A fraction collector uses two removable racks, and 1600 frames a year are needed. From the centre of the rack's base, each holds 36 glass tubes of 25 x 150 mm at a pitch of 31.75, in six rows of six, guided by two steel plates 1.2 mm thick at z 37 and 92. Filled, the tubes weigh 3.1 kg. The rack drops over 5 mm steel pins at x -102.5, y -90 and x 102.5, y -44, which rise to z 19; a third, at x 99.8, y 55, meets an earth contact under the lower plate. Collars of radius 4.6 round them rise to z 7.5. A post 8.5 x 20 mm, at x -103.5, y 44, up to z 19, stops reversed racks. A 20 mm tag lies central at z 7. The room is 220 x 199 mm. Racks meet solvents and 4 to 24 °C.

An open box with windows, snap seats and lugs in this number suits injection moulding. Polypropylene stands most laboratory solvents. The walls are 1.9 mm at the top of the ends and up to 2.9 low down, as the inside tapers, and the floor is 2; slides on all four sides form the side windows and the slots in the end walls.

The body is 212 mm wide above and 180 at the floor. The sloping sides lead the rack down past the collars, and at one corner the wall steps back for the pin. Holes of 10 mm in the floor centre the tubes' round ends.

Two lugs take the pins; the longer stops a reversed rack. Cooled by 20 K, the 210 mm between them shrinks by 210 x 0.00015 x 20 = 0.6 mm. So one hole is 5.3 mm and locates the rack, and the other is a slot 6 mm wide and 7 long in x to let it shrink. On 5 mm pins they give 0.15 + 1 = 1.15 mm of play, which covers the 0.6 mm and the moulding's own scatter, at least 0.3 mm over this length. A round hole of 6 mm would give only 0.15 + 0.5 = 0.65 mm, which leaves nothing for that scatter, so the rack might jam on its pins in the cold. The lug keeps 1.5 mm outside the slot.

Ribs inside carry both plates, whose tabs snap into openings in the side walls. Slits beside the upper ones free the wall to flex. The ends are open above a 22 mm apron.

The model, in CadQuery:

```python
"""Rack frame."""

import math
import cadquery as cq

MOULD_DRAFT = 0.6
RACK_W, RACK_LOW_W, RACK_D, RACK_H, RACK_WALL, RACK_FLOOR = 212, 180, 194, 98, 2.2, 2  # its sides slope in to the floor, and so lead it past the pins' collars
RACK_STEP_X, FIN_Z, WINDOW_R, SNAP_POCKET_H = 95, 18, (3, 7), 9
SHELF_Z, TOP_PLATE_Z, RACK_PLATE_T = 37, 92, 1.2
WINDOW_Y, WINDOW_Z, APRON_H, POST_W = (19, 74), (14.5, 77), 22, 13
LUG_Z = WINDOW_Z[0] - 2.6
STUD_Y = 79
SNAP_Y = 8
SNAP_W = 6
TUBE_PITCH = 31.75
TUBE_ROWS = 6
SEAT_D = 10
TUBE_PLACES = [((i - (TUBE_ROWS - 1) / 2) * TUBE_PITCH, (j - (TUBE_ROWS - 1) / 2) * TUBE_PITCH) for j in range(TUBE_ROWS) for i in range(TUBE_ROWS)]
RACK_PINS = [(-102.5, -90), (102.5, -44), (99.8, 55)]  # two guide pins and the earth pin
LUG_HOLE, LUG_SLOT = 5.3, (7, 6)  # the hole locates the rack; the slot lets polypropylene shrink 0.6 in a cold room, and scatter
TAG_Z = 7


def pair(middle, pitch):
    return middle - pitch / 2, middle + pitch / 2


def patch(xs, ys, radii=(0, 0), grow=0):
    """A rectangle; radii round its low and its high corners."""
    sketch = (
        cq.Sketch()
        .push([(sum(xs) / 2, sum(ys) / 2)])
        .rect(abs(xs[1] - xs[0]) + 2 * grow, abs(ys[1] - ys[0]) + 2 * grow)
        .reset()
    )
    for corners, radius in zip(("<Y", ">Y"), radii):
        if radius:
            sketch = sketch.vertices(corners).fillet(radius + grow).reset()
    return sketch


def block(plane, origin, xs, ys, depth, taper=0, radii=(0, 0)):
    """A patch drawn out to depth; it narrows by taper, or widens if that is negative."""
    base = cq.Workplane(plane, origin=origin)
    if not taper:
        return base.placeSketch(patch(xs, ys, radii)).extrude(depth)
    grow = -abs(depth) * math.tan(math.radians(taper))
    end = patch(xs, ys, radii, grow).moved(cq.Location(cq.Vector(0, 0, depth)))
    return base.placeSketch(patch(xs, ys, radii), end).loft()


def over_small_lug(inset):
    """The corner where the sloping wall steps back for the guide pin."""
    return block(
        "XY", (0, 0, SHELF_Z - RACK_WALL + inset),
        (inset - RACK_STEP_X, -RACK_W), (-RACK_D, WINDOW_R[0] + 1 - WINDOW_Y[1]),
        -SHELF_Z, -MOULD_DRAFT,
    )


def rack_room():
    width, depth = RACK_W - 2 * RACK_WALL, RACK_D - 2 * RACK_WALL + 0.6
    room = block("XY", (0, 0, RACK_H), pair(0, width), pair(0, depth), RACK_FLOOR - RACK_H, MOULD_DRAFT, (1.5, 1.5))
    for s in (-1, 1):
        slope = [(s * (x - RACK_WALL - 0.2), z) for x, z in ((RACK_LOW_W / 2, 0), (RACK_W / 2, 0), (RACK_W / 2, SHELF_Z - RACK_WALL))]
        room = room.cut(cq.Workplane("XZ", origin=(0, RACK_D / 2, 0)).polyline(slope).close().extrude(RACK_D))
    room = room.cut(over_small_lug(RACK_WALL))
    for ys, thick, inner, top in (((-STUD_Y, STUD_Y), 3.6, 95.5, TOP_PLATE_Z), ((0,), 2.8, 96.5, RACK_H - 1)):  # ribs that carry and guide the plates
        for z, high, x, grow in ((RACK_FLOOR, SHELF_Z, RACK_STEP_X - RACK_WALL - 0.1, 0.8), (SHELF_Z, top, inner, 0)):
            for s in (-1, 1):
                for y in ys:
                    room = room.cut(block("XY", (0, 0, z), (s * x, s * RACK_W / 2), pair(y, thick + grow), high - z, MOULD_DRAFT))
    return room


def rack_end_openings():
    """What is cut from the front wall: the opening over the apron, and a slot in each post."""
    half = RACK_W / 2 - POST_W
    front = (0, -RACK_D / 2, 0)
    openings = [block("XZ", front, (-half + 1, half - 1), (APRON_H, RACK_H), -3.2, radii=(12, 0))]
    for side in (-1, 1):
        openings.append(block("XZ", front, (side * (half + 3.5), side * (half + 8.5)), (SHELF_Z + 2, RACK_H - 13), -3.2, radii=(1, 1)))
    return openings


def rack_side_openings():
    """What is cut from the right wall."""
    wide, low = RACK_W / 2, RACK_STEP_X
    openings = []
    for s in (-1, 1):
        snap = s * SNAP_Y
        openings += [
            block("YZ", (low - 4, 0, 0), (s * WINDOW_Y[0], s * WINDOW_Y[1]), WINDOW_Z, 18, -1, WINDOW_R),
            # the lower plate snaps in here
            block("YZ", (wide - 7, 0, 0), pair(snap, SNAP_W + 1), (SHELF_Z - 6, SHELF_Z + RACK_PLATE_T + 0.1), 9, -1),
            # pockets over its catches
            block("YZ", (wide - 1.2, 0, 0), pair(snap, SNAP_W + 1.4), (SHELF_Z - 2, SHELF_Z + SNAP_POCKET_H), 2, -1, (1, 1)),
            # the upper plate snaps in here; slits free the wall between them
            block("YZ", (wide - 4, 0, 0), pair(snap, SNAP_W + 1), (TOP_PLATE_Z - 0.2, TOP_PLATE_Z + RACK_PLATE_T + 0.15), 6),
        ]
        for y in (24, 72):
            openings.append(block("YZ", (wide - 4, 0, 0), pair(s * y, 2), (RACK_H - 12, RACK_H + 1), 6))
    return openings


def rack_moulding():
    wide, low, sill = RACK_W / 2, RACK_STEP_X, WINDOW_Z[0]
    half = [(RACK_LOW_W / 2, 0), (wide, SHELF_Z - RACK_WALL), (wide, RACK_H)]
    rack = (
        cq.Workplane("XZ", origin=(0, RACK_D / 2, 0))
        .polyline(half + [(-x, z) for x, z in half[::-1]])
        .close()
        .extrude(RACK_D)
        .edges("(<Y or >Y) and (not |X)")
        .fillet(2.5)
    )
    for way in (-1, 1):  # fins carry the windows' edges down the slope
        for s in (-1, 1):
            for y, beside in zip(WINDOW_Y, (-1, 1)):
                ys = (s * (y - beside), s * (y + beside * (RACK_WALL + 0.3)))
                rack = rack.union(block("YZ", (way * low, 0, 0), ys, (FIN_Z, SHELF_Z), way * (wide - low), 1))
    rack = rack.cut(over_small_lug(0)).cut(rack_room())
    for opening in rack_side_openings() + rack_end_openings():
        rack = rack.cut(opening).cut(opening.rotate((0, 0, 0), (0, 0, 1), 180))
    studs = (  # studs that locate the upper plate
        cq.Workplane("XY", origin=(0, 0, TOP_PLATE_Z))
        .rarray(2 * 98, 2 * STUD_Y, 2, 2)
        .rect(3.4, 2.4)
        .extrude(5.5, taper=1)
    )
    rack = rack.union(studs)
    for (x, y), long in zip(RACK_PINS, (11, 22)):  # lugs for the guide pins
        start = (math.copysign(low - 0.5, x), 0, 0)
        reach = math.copysign(abs(x) + 5 - low + 0.5, x)
        rack = rack.union(block("YZ", start, pair(y, long), (sill - 2.8, sill - 0.1), reach, 1))
    # boss of the tag
    rack = rack.union(cq.Workplane(obj=cq.Solid.makeCone(2.7, 2.5, TAG_Z - RACK_FLOOR, cq.Vector(0, 0, RACK_FLOOR))))
    rack = rack.cut(cq.Workplane(obj=cq.Solid.makeCone(0.8, 0.9, TAG_Z - 1.2, cq.Vector(0, 0, 1.2))))
    return rack.cut(cq.Workplane("XY").pushPoints(TUBE_PLACES).circle(SEAT_D / 2).extrude(RACK_FLOOR))


rack = rack_moulding()
rack = rack.cut(cq.Workplane("XY", origin=(*RACK_PINS[0], WINDOW_Z[0])).circle(LUG_HOLE / 2).extrude(-3))
rack = rack.cut(cq.Workplane(obj=cq.Solid.makeCone(LUG_HOLE / 2 + 0.6, LUG_HOLE / 2, 0.6, cq.Vector(*RACK_PINS[0], LUG_Z))))
for grow, high, lean in ((0, 3, 0), (1, 1, 45)):  # the slot, and its lead-in, which starts below the lug's face
    rack = rack.cut(
        cq.Workplane("XY", origin=(*RACK_PINS[1], WINDOW_Z[0] - 3))
        .slot2D(*[side + 2 * grow for side in LUG_SLOT])
        .extrude(high, taper=lean)
    )

result = rack
```
